- Carries and insulates a transformer's windings, and holds its terminals in front and behind. 6,000 a year.
- Datum: centre of the core's middle leg; heights from the window's floor.
- Core: leg 50 x 66 mm; windows 25 wide, 75 high, with a 0.5 mm liner on the outer leg. A yoke 66 mm deep then closes the top and must seat fully.
- Windings: 69 mm of height, 21 mm of build at the sides.
- Terminals: 8 mm pitch. They hook over a ledge 1.8 thick and 10 high, its face 41 mm from the centre and its top at 95.6 mm. The hooks are 3.2 mm thick and reach 7.7 mm down behind it. Gaps of 1.5 mm separate the hooks.
- Leads: up to six a side, 2 mm over their sleeves, each kept apart.
- Loads per terminal: 40 N down, 9 mm out from the ledge; 60 N outward.
- Depth limit 145 mm. Baked in varnish; class B heat.

Thin walls, heat and terminal loads point to glass-filled, flame-retardant PA6, injection moulded.

The bore is 50.4 x 66.4 mm at its waist and opens 0.6° toward both ends, since the mould's halves meet there. The tube's walls, thinnest at the corners, are 1.2 to 2.1 mm, which leaves 22 mm for the winding. Cheeks up to 2.4 mm thick leave 69.2 mm between them at the narrowest and are 129 mm deep.

The body is 74 mm long and stands on 0.6 mm pads. In a 75 mm window that leaves 0.4 mm on top, so the yoke closes on the legs and not on plastic.

Each rail rises in front of the yoke on a wall 0.6 mm clear of it. Ribs at 7.5 mm pitch brace the wall against the terminals' push and pull. Between them the upper cheek has eight open slots a side, 2.4 mm wide at the inner end, so every lead gets its own. Eleven ribs 1.1 mm wide stand in each rail's channel and index the hooks. Two side slides form the winding space, slots and ribs.

The part in FreeCAD (millimetres):

```python
"""Bobbin. The origin is the middle of its tube, 37.6 mm above the window's floor."""

import FreeCAD as App
import Part
from FreeCAD import Vector
from math import radians, tan

DRAFT = 0.6  # degrees, on the deep walls of the mouldings
SLOPE = tan(radians(DRAFT))
LEG = 25
STACK = 66
TONGUE_W = 2 * LEG
WINDOW_H = 3 * LEG
BOBBIN_L, CHEEK_W, CHEEK_D, CHEEK_T, CHEEK_R = 74, 98, 129, 2.4, 10
BORE_PLAY = 0.4  # at the waist of the bore
TUBE_X, TUBE_Y, TUBE_R, ROOT_R = 27.3, 35.3, 2.5, 0.6
BOBBIN_END = BOBBIN_L / 2
END_PLAY = 0.4  # under the yoke, so that the bobbin cannot hold the core's joint open
WALL_Y, WALL_H, WALL_R = STACK / 2 + 0.6, 22, 2.5
RAIL_W, RAIL_Y, RAIL_T, RAIL_H, RAIL_TAPER, WEB_T = 105, 41, 1.8, 10, 0.1, 2
RAIL_TOP = BOBBIN_END + 21
RIB_PITCH, RIB_T, RIB_Y, RIB_KNEE, RIB_R = 7.5, 1.5, 38, 2.3, 4
RIB_REACH, SHORT_RIB_REACH = 62, 54
LEAD_SLOT_W, LEAD_SLOT_Y, SHORT_SLOT_Y, FINGER_R = 2.4, 36.2, 45, 1.8
BOX_Y, BOX_GAP = 40, 1.2
INDEX_T, INDEX_H, INDEX_COUNT = 1.1, 3, 11  # ribs in the rail's channel that stand between the terminals' hooks
LOW_RIB_H = 5  # under the lower cheek
PAD_W, PAD_L = 2, 40  # pads on which it stands in the windows
POLE_PITCH = 8

ORIGIN, X_AXIS = Vector(0, 0, 0), Vector(1, 0, 0)


def polygon(points):
    return Part.Face(Part.makePolygon(points + points[:1]))


def side_prism(points, half_width):
    """Prism across the bobbin; points are (y, z)."""
    return polygon([Vector(-half_width, y, z) for y, z in points]).extrude(Vector(2 * half_width, 0, 0))


def tapered_strip(width, y0, y1, z0, z1):
    """Block for a rib or rail that narrows with the draft from y0 to y1."""
    tip = width / 2 - (y1 - y0) * SLOPE
    plan = polygon([Vector(-width / 2, y0, z0), Vector(width / 2, y0, z0), Vector(tip, y1, z0), Vector(-tip, y1, z0)])
    return plan.extrude(Vector(0, 0, z1 - z0))


def drafted_half(x, y, radius):
    """Front half of a rounded block that narrows with the draft toward the front."""
    block = tapered_strip(2 * x, 0, y, -BOBBIN_END, BOBBIN_END)
    corners = [e for e in block.Edges
               if abs(e.CenterOfMass.y - y) < 0.01 and abs(e.CenterOfMass.z) < 0.01]
    return block.makeFillet(radius, corners)


def drafted_box(width, depth, height, slope=SLOPE):
    """Box that stands centred on the origin, with its four walls leaning inward by slope."""
    wires = []
    for z in (0, height):
        x, y = width / 2 - z * slope, depth / 2 - z * slope
        wires.append(Part.makePolygon([Vector(-x, -y, z), Vector(x, -y, z), Vector(x, y, z), Vector(-x, y, z),
                                       Vector(-x, -y, z)]))
    return Part.makeLoft(wires, True, True)


def bobbin_bore():
    """Bore for the EI 150 centre leg, drafted from its waist."""
    upper = drafted_box(TONGUE_W + BORE_PLAY, STACK + BORE_PLAY, BOBBIN_END, -SLOPE)
    return upper.fuse(upper.mirror(ORIGIN, Vector(0, 0, 1)))


def bobbin_rib(line):
    """One rib between the back wall and a cheek; line is its free edge."""
    rib = side_prism(line + [(TUBE_Y, line[-1][1]), (TUBE_Y, line[0][1])], RIB_T)
    knee = Vector(0, line[1][0], line[1][1])
    rib = rib.makeFillet(RIB_R, [e for e in rib.Edges if (e.CenterOfMass - knee).Length < 0.01])
    return rib.common(tapered_strip(RIB_T, TUBE_Y, CHEEK_D / 2, -BOBBIN_L, BOBBIN_L))


def bobbin_rail():
    """Back wall with the terminal rail, and a cored box under each end."""
    web, wall_top = RAIL_TOP - RAIL_H, BOBBIN_END + WALL_H
    box_x, box_floor = 6 * RIB_PITCH - RIB_T / 2, BOBBIN_END + BOX_GAP
    rail = side_prism([(WALL_Y, BOBBIN_END), (TUBE_Y, BOBBIN_END), (TUBE_Y, web - 0.1), (RAIL_Y, web),
                       (RAIL_Y, RAIL_TOP), (RAIL_Y - RAIL_T + RAIL_TAPER, RAIL_TOP), (RAIL_Y - RAIL_T, web + WEB_T),
                       (TUBE_Y, web + WEB_T), (TUBE_Y - 0.15, wall_top), (WALL_Y + WALL_H * SLOPE, wall_top)],
                      RAIL_W / 2)

    index_l = RAIL_Y - TUBE_Y - RAIL_T / 2 + 0.5
    index_rib = drafted_box(INDEX_T, index_l, INDEX_H)
    added = [index_rib.translated(Vector((i - (INDEX_COUNT - 1) / 2) * POLE_PITCH,
                                         TUBE_Y - 0.5 + index_l / 2, web + WEB_T))
             for i in range(INDEX_COUNT)]

    box_w, box_d = RAIL_W / 2 - box_x, BOX_Y - TUBE_Y
    box = drafted_box(box_w, web + 1 - box_floor, box_d).rotated(ORIGIN, X_AXIS, -90)
    core = drafted_box(box_w - 2 * RIB_T, web - 0.2 - box_floor - RIB_T, box_d).rotated(ORIGIN, X_AXIS, 90)
    cores = []
    for side in (-1, 1):
        x = side * (RAIL_W / 2 + box_x) / 2
        added.append(box.translated(Vector(x, TUBE_Y, (box_floor + web + 1) / 2)))
        cores.append(core.translated(Vector(x, BOX_Y, (box_floor + RIB_T + web - 0.2) / 2)))
    rail = rail.multiFuse(added).removeSplitter()
    for core in cores:
        rail = rail.cut(core)

    rail = rail.common(tapered_strip(RAIL_W, WALL_Y, RAIL_Y, 0, wall_top)).removeSplitter()
    return rail.makeFillet(WALL_R, [e for e in rail.Edges
                                    if abs(e.CenterOfMass.z - wall_top) < 0.01 and e.Length < WALL_R])


edge, inner = CHEEK_D / 2, BOBBIN_END - CHEEK_T
rib_top, rib_foot, low = RAIL_TOP - RAIL_H + 1, BOBBIN_END - 0.4, -BOBBIN_END - LOW_RIB_H

# front half: tube and cheeks
cheek = side_prism([(0, inner), (edge, inner + edge * SLOPE), (edge, BOBBIN_END - (edge - TUBE_Y) * SLOPE),
                    (TUBE_Y, BOBBIN_END), (0, BOBBIN_END)], CHEEK_W / 2)
cheek = cheek.common(drafted_half(CHEEK_W / 2, edge, CHEEK_R))
half = drafted_half(TUBE_X, TUBE_Y, TUBE_R)
half = half.multiFuse([cheek, cheek.mirror(ORIGIN, Vector(0, 0, 1))]).removeSplitter()
roots = [e for e in half.Edges
         if inner < abs(e.CenterOfMass.z) < inner + 1
         and abs(e.CenterOfMass.x) < TUBE_X and 1 < e.CenterOfMass.y < TUBE_Y + 1]
half = half.makeFillet(ROOT_R, roots)

# lead slots, between round-ended fingers
outline = [(-CHEEK_W / 2, edge + RIB_PITCH), (-CHEEK_W / 2, edge)]
for k in range(-4, 4):
    end = SHORT_SLOT_Y if k in (-4, 3) else LEAD_SLOT_Y
    x, tip = (k + 0.5) * RIB_PITCH, LEAD_SLOT_W / 2
    mouth = tip + (edge - end) * SLOPE
    outline += [(x - mouth, edge), (x - tip, end), (x + tip, end), (x + mouth, edge)]
outline += [(CHEEK_W / 2, edge), (CHEEK_W / 2, edge + RIB_PITCH)]
slots = polygon([Vector(x, y, 0) for x, y in outline]).extrude(Vector(0, 0, BOBBIN_END))
slots = slots.makeFillet(FINGER_R, [e for e in slots.Edges
                                    if abs(e.CenterOfMass.z - BOBBIN_END / 2) < 0.01
                                    and abs(e.CenterOfMass.y - edge) < 0.01
                                    and abs(e.CenterOfMass.x) < 4 * RIB_PITCH])
slots = slots.makeFillet(LEAD_SLOT_W / 2 - 0.2, [e for e in slots.Edges
                                                 if abs(e.CenterOfMass.z - BOBBIN_END / 2) < 0.01
                                                 and e.CenterOfMass.y < SHORT_SLOT_Y + 1])
half = half.cut(slots)

added = [bobbin_rail()]
for reach, pitch, count in ((RIB_REACH, RIB_PITCH, 9), (SHORT_RIB_REACH, 10 * RIB_PITCH, 2)):
    rib = bobbin_rib([(RIB_Y, rib_top), (RIB_Y, BOBBIN_END + RIB_KNEE), (reach, rib_foot)])
    added += [rib.translated(Vector((i - (count - 1) / 2) * pitch, 0, 0)) for i in range(count)]

# low wall and ribs under the lower cheek
added.append(side_prism([(WALL_Y, -BOBBIN_END), (WALL_Y + LOW_RIB_H * SLOPE, low), (TUBE_Y, low),
                         (TUBE_Y, -BOBBIN_END)], 5 * RIB_PITCH + RIB_T))
rib = bobbin_rib([(RIB_Y, low + 0.5), (RIB_Y + RIB_R, -BOBBIN_END - RIB_KNEE), (RIB_REACH, -rib_foot)])
added += [rib.translated(Vector((i - 2.5) * 2 * RIB_PITCH, 0, 0)) for i in range(6)]
half = half.multiFuse(added).removeSplitter()

bobbin = half.fuse(half.mirror(ORIGIN, Vector(0, 1, 0))).removeSplitter()
pad_h = WINDOW_H - BOBBIN_L - END_PLAY
pads = [Part.makeBox(PAD_W, PAD_L, pad_h,
                     Vector(side * (TONGUE_W + LEG) / 2 - PAD_W / 2, -PAD_L / 2, -BOBBIN_END - pad_h))
        for side in (-1, 1)]
bobbin = bobbin.multiFuse(pads).cut(bobbin_bore())

result = bobbin.removeSplitter()
Part.show(result)
```
